We need the top of a mini servo's case, 10,000 a year. It closes the gear room, holds the upper ends of shaft and pins, and carries the servo on its tray.

Datum: lower seam, z up, x along the body, axes on y = 0; mm.
- Block below: 23×12, corners 1, with a spigot 21.56×10.36, corners 3.48, 1.5 high. Four M1.2 screws at ±10.5, ±5 come from above, heads 1.8×0.8, seated at z 7.1.
- Tray: top face at z 1.1, opening 23.5×12.5, M2 screws at ±14, ±3.6. Ribs 14 apart.
- Shaft at x 5.6: 5 mm, in a 5×8×2 bearing, underside 6.3, with 200 N sideways at stall. The arm's hub starts at 10.5.
- Pins: 1.4 at x -0.7 and 1.0 at x -6.2, ends at 7.5. Their gears reach z 6.1 and need 0.1 end play.
- Wheels: 9.9 at the shaft, 9.0 at x -0.7, 8.8 at x -6.2.

Dry, dusty use.

Two pins and a bearing must stay parallel under 200 N, with walls under 1 mm. That suits 6061-T6, milled and anodised. Bearing seat and pin sockets are cut from below in one set-up.

The room is 21.6×10.4 mm, which leaves 0.7 and 0.8 mm walls. Its 3.5 mm corners keep metal round the screws. The ceiling at 6.2 gives the gears their 0.1 mm of end play.

The bearing ends at 8.3, above an 8 mm roof, so a boss 8.8 mm across and 1 mm high covers it. The seat is 8.015 mm, a slip fit, and a shallow relief keeps the roof off the inner ring. The sockets have 0.03 mm of play and stop at 7.6, short of the roof's outside.

The tabs are part of the cover, so the upper bearing's load reaches the tray without a joint. They are 1.1 mm thick, 32 mm over the ends, with 2.4 mm holes. Open corner recesses, 0.9 mm deep, sink the screw heads.

CAD program (FreeCAD, mm):

```python
"""Gear cover."""

import FreeCAD as App
import Part
from FreeCAD import Vector

CASE_L, CASE_W, CASE_R = 23, 12, 1
COVER_H = 8
EDGE = 0.25                                      # chamfer round the roof and the boss
LEAD_IN = 0.15
ROOM_L, ROOM_W, ROOM_R = 21.6, 10.4, 3.5         # hollow of the cover
CEILING = 6.2
BOSS_D, BOSS_H, BOSS_HOLE_D = 8.8, 1, 5.2
TAB_SPAN, TAB_Z, TAB_T = 32, 1.1, 1.1
MOUNT_X, MOUNT_Y, MOUNT_D, MOUNT_SLOT_W = 28, 7.2, 2.4, 2    # mini servo mount: M2 screws, 28 apart
SCREW_X, SCREW_Y = 21, 10
SCREW_HOLE_D = 1.3
RECESS_R, RECESS_DEPTH = 1.3, 0.9
MESH_3 = (0.25, 9, 35, 0.5)                      # pinion 2 to wheel 3
MESH_4 = (0.3, 10, 32, 0.5)                      # pinion 3 to the output gear
END_PLAY = 0.1                                   # above the upper bearing, in its seat


def centre_distance(mesh):
    module, pinion, wheel, _ = mesh
    return module * (pinion + wheel) / 2


OUTPUT_X = 5.6
MIDDLE_X = OUTPUT_X - centre_distance(MESH_4)
OUTER_X = MIDDLE_X - centre_distance(MESH_3)
MIDDLE_PIN_D = 1.4
OUTER_PIN_D = 1
SOCKET_TOP = 7.6
SOCKET_PLAY = 0.03                               # in the cover's sockets, cut in one set-up with the bearing seat
UPPER_BEARING, UPPER_BEARING_Z = (5, 8, 2), 6.3  # MR85: bore, outside, width
SEAT_PLAY = 0.015                                # the cover slips over the upper bearing
UPPER_SEAT_D, UPPER_SEAT_TOP = UPPER_BEARING[1] + SEAT_PLAY, UPPER_BEARING_Z + UPPER_BEARING[2] + END_PLAY
RELIEF_D, RELIEF_H = 6.8, 0.1                    # keeps the cover off the inner ring


def rounded_block(length, width, radius, height, centre=Vector(0, 0, 0)):
    """A block with round upright edges, standing on the centre of its base."""
    block = Part.makeBox(length, width, height, centre - Vector(length / 2, width / 2, 0))
    upright = [e for e in block.Edges if abs(e.CenterOfMass.z - centre.z - height / 2) < 1e-4]
    return block.makeFillet(radius, upright)


def corners(length, width, z=0):
    """The four corners of a centred rectangle."""
    return [Vector(x, y, z) for x in (-length / 2, length / 2) for y in (-width / 2, width / 2)]


def edges_at(part, z):
    """The edges centred at that height."""
    return [e for e in part.Edges if abs(e.CenterOfMass.z - z) < 1e-4]


def rim(part, z, diameter):
    """The round edges of that diameter at that height."""
    return [e for e in part.Edges if isinstance(e.Curve, Part.Circle)
            and abs(e.Curve.Center.z - z) < 1e-4 and abs(2 * e.Curve.Radius - diameter) < 1e-4]


cover = rounded_block(CASE_L, CASE_W, CASE_R, COVER_H - RECESS_DEPTH)

# Roof, with an open recess for a screw head at each corner
roof_z = COVER_H - RECESS_DEPTH
roof = Part.makeBox(CASE_L, CASE_W, RECESS_DEPTH, Vector(-CASE_L / 2, -CASE_W / 2, roof_z))
roof = roof.cut([rounded_block(4 * RECESS_R, 4 * RECESS_R, RECESS_R, RECESS_DEPTH, p)
                 for p in corners(SCREW_X + 2 * RECESS_R, SCREW_Y + 2 * RECESS_R, roof_z)])
cover = cover.fuse(roof).removeSplitter()
cover = cover.makeChamfer(EDGE, edges_at(cover, COVER_H))
boss = Part.makeCylinder(BOSS_D / 2, BOSS_H, Vector(OUTPUT_X, 0, COVER_H))
cover = cover.fuse(boss).removeSplitter()
cover = cover.makeChamfer(EDGE, edges_at(cover, COVER_H + BOSS_H))

# Mounting tabs
tabs = rounded_block(TAB_SPAN, CASE_W, CASE_R, TAB_T, Vector(0, 0, TAB_Z))
slot_x, slot_end, slot_r = MOUNT_X / 2, TAB_SPAN - MOUNT_X / 2, MOUNT_SLOT_W / 2
slot_arc = Part.Arc(Vector(slot_x, slot_r, TAB_Z), Vector(slot_x - slot_r, 0, TAB_Z), Vector(slot_x, -slot_r, TAB_Z))
slot_sides = Part.makePolygon([
    Vector(slot_x, -slot_r, TAB_Z),
    Vector(slot_end, -slot_r, TAB_Z),
    Vector(slot_end, slot_r, TAB_Z),
    Vector(slot_x, slot_r, TAB_Z),
])
slot = Part.Face(Part.Wire([slot_arc.toShape()] + slot_sides.Edges)).extrude(Vector(0, 0, TAB_T))
mount_holes = [Part.makeCylinder(MOUNT_D / 2, TAB_T, p) for p in corners(MOUNT_X, MOUNT_Y, TAB_Z)]
tabs = tabs.cut(mount_holes + [slot, slot.rotated(Vector(0, 0, 0), Vector(0, 0, 1), 180)])
cover = cover.fuse(tabs).removeSplitter()

# Gear room, bearing seat and pin sockets
cover = cover.cut(rounded_block(ROOM_L, ROOM_W, ROOM_R, CEILING))
for x, diameter, top in (
    (OUTPUT_X, UPPER_SEAT_D, UPPER_SEAT_TOP),
    (OUTPUT_X, RELIEF_D, UPPER_SEAT_TOP + RELIEF_H),
    (OUTPUT_X, BOSS_HOLE_D, COVER_H + BOSS_H),
    (MIDDLE_X, MIDDLE_PIN_D + SOCKET_PLAY, SOCKET_TOP),
    (OUTER_X, OUTER_PIN_D + SOCKET_PLAY, SOCKET_TOP),
):
    cover = cover.cut(Part.makeCylinder(diameter / 2, top, Vector(x, 0, 0)))
cover = cover.removeSplitter()
for diameter in (UPPER_SEAT_D, MIDDLE_PIN_D + SOCKET_PLAY, OUTER_PIN_D + SOCKET_PLAY):
    cover = cover.makeChamfer(LEAD_IN, rim(cover, CEILING, diameter))
cover = cover.cut([Part.makeCylinder(SCREW_HOLE_D / 2, COVER_H, p) for p in corners(SCREW_X, SCREW_Y)])

result = cover.removeSplitter()
Part.show(result)
```
